A steel crank arm has to turn a square shaft at the end of a switch. This hub joins the two and is also the shaft's outer bearing.

Count outward from the outer face of the steel end bracket. The bracket is 2 mm thick and has a 24 mm hole. The shaft is 12 mm square, with corners rounded to 1.5 mm, and ends at 6.5 mm; a cam on the same shaft ends at −2.3 mm. The arm lies against the shaft's end and is held there by a screw. It is 5 mm thick and 18 mm wide with round ends, and reaches from 14 mm behind the axis to 39 mm in front. With the arm at 178°, a flat of the square faces 74°, both counted anticlockwise as seen from outside.

If the contacts weld, the arm brings 27 N·m, and the bracket's hole must take 2.4 kN sideways. Dry indoor air. Quantity: 20,000 a year.

The torque passes from the arm's sides to the shaft's square, so the hub is a bed on one face and a socket on the other. Compression-moulded SMC gives both without machining.

The body is 34 mm in diameter. Its bed is 5 mm deep and 18.2 mm wide, open toward the crank pin and closed round the arm's tail. The 12.2 mm square socket is turned 14° against the bed, which gives the required angle. The hub would also fit a quarter turn out, so assembly must check it.

A 23.7 mm journal runs through the bracket and stops 0.2 mm short of the cam. The side load gives 2400 / (23.7 × 2) = 51 MPa. The body's shoulder stays 0.3 mm off the bracket. The socket is the tightest spot: an estimated 120 MPa against about 150, to be proved by test.

The part in CadQuery (millimetres):

```python
"""Crank hub. The arm lies in its outer face, on z = 0, 6.5 outward from the bracket's outer face; the journal runs in the bracket."""

import cadquery as cq

DRAFT, DEEP_DRAFT = 0.5, 1
PLAY, RUNNING = 0.2, 0.3
SHEET = 2
POLE_PITCH = 40
CASE_W = 150
BARRIER = 6
JOURNAL_D = 24
DRUM_END = (POLE_PITCH - BARRIER) / 2 - PLAY
SQUARE = 12
CAM_T = 11.5
DETENT_ANGLE = 74
LINK_X = 97
HUB_D = 34
CRANK_R = 30
CRANK_ON = 178
ARM_W = 18
ARM_T = 5
ARM_TAIL = 5
FORK_W = 16
ARM_X = LINK_X - FORK_W / 2 - 0.5 - ARM_T
SHAFT_X = 2 * POLE_PITCH - DRUM_END  # the shoulder of the drive shaft's square
SQUARE_L = ARM_X - SHAFT_X  # the screw draws the arm onto its end, steel on steel
HUB_L = SQUARE_L - CAM_T - PLAY


def square(play=0, angle=0):
    """The drive shaft's square, which carries cam and hub."""
    return cq.Sketch().rect(SQUARE + play, SQUARE + play, angle=angle).vertices().fillet(1.5)


body = cq.Workplane("XY").circle(HUB_D / 2).extrude(ARM_T, taper=DEEP_DRAFT)
neck = (
    cq.Workplane("XY")
    .circle(HUB_D / 2)
    .extrude(CASE_W / 2 + SHEET + RUNNING - ARM_X, taper=DEEP_DRAFT)
)
journal = cq.Workplane("XY").circle((JOURNAL_D - RUNNING) / 2).extrude(-HUB_L)

bed = (
    cq.Workplane("XY", origin=(0, 0, ARM_T))
    .center((CRANK_R - ARM_TAIL) / 2, 0)
    .slot2D(CRANK_R + ARM_TAIL + ARM_W + PLAY, ARM_W + PLAY)
    .extrude(-ARM_T, taper=DRAFT)
)
socket = (
    cq.Workplane("XY", origin=(0, 0, -HUB_L))
    .placeSketch(square(PLAY, DETENT_ANGLE - CRANK_ON))
    .extrude(HUB_L, taper=DRAFT)
)

result = body.union(neck).union(journal).cut(bed).cut(socket)
```
